- Sets the height of a truck's two casters against its drive wheel. As the drive tyre wears, the truck sinks and the casters must come up by the same amount.
- Sits between the caster's top plate and the arm above it.
- Top plate: 135 x 105 mm, 6 mm thick, with four M10 x 20 screws on 105 x 80 mm, centred.
- The arm is 15 mm thick and tapped for those screws.
- A new truck needs 2 mm at each caster, to be reduced in steps of about 1 mm.
- Up to 5 kN through the joint; wet floors now and then.
- 600 a year.

Two loose plates of 1 mm on top of each caster give the 2 mm and the steps: a fitter takes one out, then the other. One 2 mm plate would have to be swapped for a thinner one that nobody has to hand.

The outline copies the caster's plate, 135 x 105 mm with 10 mm corners, so the joint is backed over its whole face and 5 kN is under 0.5 MPa. The holes are 11 mm for M10. They are closed holes, not slots, so a shim cannot creep out if a screw loosens.

With both shims in, the 20 mm screws still have 12 mm of thread in the arm; with none, 14 mm, and they do not come through. Thin cold-rolled DC01 is flat and even in thickness. It is cut by laser, tumbled to take off burrs that would spoil the height, and zinc-plated.

CAD program (CadQuery, mm):

```python
"""Caster shim."""

import cadquery as cq

CLEAR = {3: 3.4, 4: 4.5, 5: 5.5, 6: 6.6, 8: 9, 10: 11, 12: 13.5, 16: 17.5}
THICK_SHIM = 1
CASTER_PLATE = (135, 105, 6)
CASTER_HOLES = (105, 80)

length, width, _ = CASTER_PLATE

result = (
    cq.Workplane("XY")
    .rect(length, width)
    .extrude(THICK_SHIM)
    .edges("|Z")
    .fillet(10)
    .faces(">Z")
    .workplane(origin=(0, 0, THICK_SHIM))
    .rarray(*CASTER_HOLES, 2, 2)
    .hole(CLEAR[10])
)
```
